A carrier's drive chains change their slack side whenever it brakes or reverses. This spring keeps a lower strand off the floor when slack, without any setting by hand.

Datum: on its seat's top face, 8 mm above the floor, in the chain's plane and midway along the seat; x along the chain, toward the shoe.
- The seat is 40 mm long in x, with two M6 threads at x -8, 11 mm each side of the chain's plane.
- A second chain runs in a parallel plane 50 mm away, with its own spring on the same seat.
- A nylon shoe, its roller track 13.5 mm above the spring, is fixed on the spring by two 3.5 mm tapping screws from below, its crown near x 507. The screws sit 11 mm short of the crown and 2 mm past it; a pocket takes a tip 24 mm wide, from 22 mm short of the crown to 10 mm past it.
- With a new chain the spring's underside is 46 mm up at the crown; it should push with 40 to 50 N there, and at least 30 N when the chain has worn by 1.5 %.
- When the strand pulls, it presses the spring level, many times an hour.
- Water and grit; 40 a year.

I need a nearly constant force over some 90 mm of travel, so the spring should be soft and well preloaded. A long cantilever does that with no pivot to clog.

Hard strip, 2.5 mm thick and 40 wide at the root, gives about 0.24 N/mm. I roll it 34 degrees further than it sits. It then pushes with an estimated 47 N on a new chain, 36 on a worn one and 58 when pressed level. The root sees 58 x 487 / 41.7 = 680 MPa, which calls for spring steel.

The width tapers to 24 mm at the shoe, which evens out the stress and saves moving mass. At 40 mm the root leaves 10 mm to the neighbouring spring. Two 6.6 mm holes take the seat's bolts, behind the edge where bending begins; two 4 mm holes take the shoe's screws. The outline is laser-cut, and a zinc flake coat avoids the embrittlement that plating can bring.

CAD program (build123d, mm):

```python
"""Tensioner leaf. Hard spring strip, drawn as it sits under a new chain; its bow is rolled 34 degrees further than drawn, to 41.8 in all. Its origin is the brief's datum."""

import math
from build123d import *

LEAF_SEAT_W = 40
LEAF_T, LEAF_ROOT_W, LEAF_TIP_W, LEAF_STRAIGHT = 2.5, 40, 24, 190
LEAF_R = 2200
LEAF_RISE = 7.8
LEAF_BOLT_HOLE = 6.6
LEAF_BOLTS = ((-8, -11), (-8, 11))
SHOE_BACK = 22
SHOE_FRONT = 10
SHOE_SCREWS = ((-11, 0), (2, 0))
SHOE_SCREW_HOLE = 4


def section(points, plane=Plane.XZ):
    """A closed outline through the points."""
    with BuildSketch(plane) as outline:
        with BuildLine():
            Polyline(*points, close=True)
        make_face()
    return outline.sketch


def strip(points, thickness, radius, plane=Plane.XZ):
    """The section of bent sheet: the metal lies to the left of the line through the points; radius is the inner one."""
    ways = [(Vector(b) - Vector(a)).normalized() for a, b in zip(points, points[1:])]
    lefts = [Vector(-w.Y, w.X) for w in ways]
    shifts = [lefts[0], *((a + b) / (1 + a.dot(b)) for a, b in zip(lefts, lefts[1:])), lefts[-1]]
    near = [Vector(p) for p in points]
    far = [p + s * thickness for p, s in zip(near, shifts)]
    with BuildSketch(plane) as outline:
        with BuildLine():
            Polyline(*near, *far[::-1], close=True)
        make_face()
        for k in range(1, len(points) - 1):
            inner, outer = (far[k], near[k]) if ways[k - 1].cross(ways[k]).Z > 0 else (near[k], far[k])
            fillet(outline.vertices().sort_by_distance(inner)[0], radius)
            fillet(outline.vertices().sort_by_distance(outer)[0], radius + thickness)
    return outline.sketch


def both_sides(half):
    return [*half, *((r, -w) for r, w in half[::-1])]


def holes(d, places, plane=Plane.XY, reach=60):
    with BuildSketch(plane) as circles:
        with Locations(*places):
            Circle(d / 2)
    extrude(circles.sketch, reach, both=True, mode=Mode.SUBTRACT)


LEAF_LEAD = (LEAF_R + LEAF_T) * math.tan(math.radians(LEAF_RISE) / 2)
LEAF_KNEE = Pos(LEAF_SEAT_W / 2 + LEAF_LEAD, 0, 0) * Rot(0, -LEAF_RISE, 0)  # where the undersides of its root and of its straight end would meet
LEAF_TIP = LEAF_KNEE * Pos(LEAF_LEAD + LEAF_STRAIGHT, 0, 0)  # its underside, under the shoe's crown


def leaf_plan(end):
    """The leaf's outline, to its end: it tapers from the seat to the shoe, which evens out its stress."""
    half = [(-LEAF_SEAT_W / 2, LEAF_ROOT_W / 2), (LEAF_SEAT_W / 2, LEAF_ROOT_W / 2), (end - SHOE_FRONT - SHOE_BACK, LEAF_TIP_W / 2), (end, LEAF_TIP_W / 2)]
    return section(both_sides(half)[::-1], Plane.XY)


knee, end = LEAF_KNEE.position, (LEAF_TIP * Pos(SHOE_FRONT, 0, 0)).position
with BuildPart() as leaf:
    extrude(strip([(-LEAF_SEAT_W / 2, 0), (knee.X, 0), (end.X, end.Z)], LEAF_T, LEAF_R), LEAF_ROOT_W, both=True)
    extrude(leaf_plan(end.X), 2 * end.Z, both=True, mode=Mode.INTERSECT)
    holes(LEAF_BOLT_HOLE, LEAF_BOLTS)
    holes(SHOE_SCREW_HOLE, SHOE_SCREWS, Plane(LEAF_TIP), 5)

result = leaf.part
```
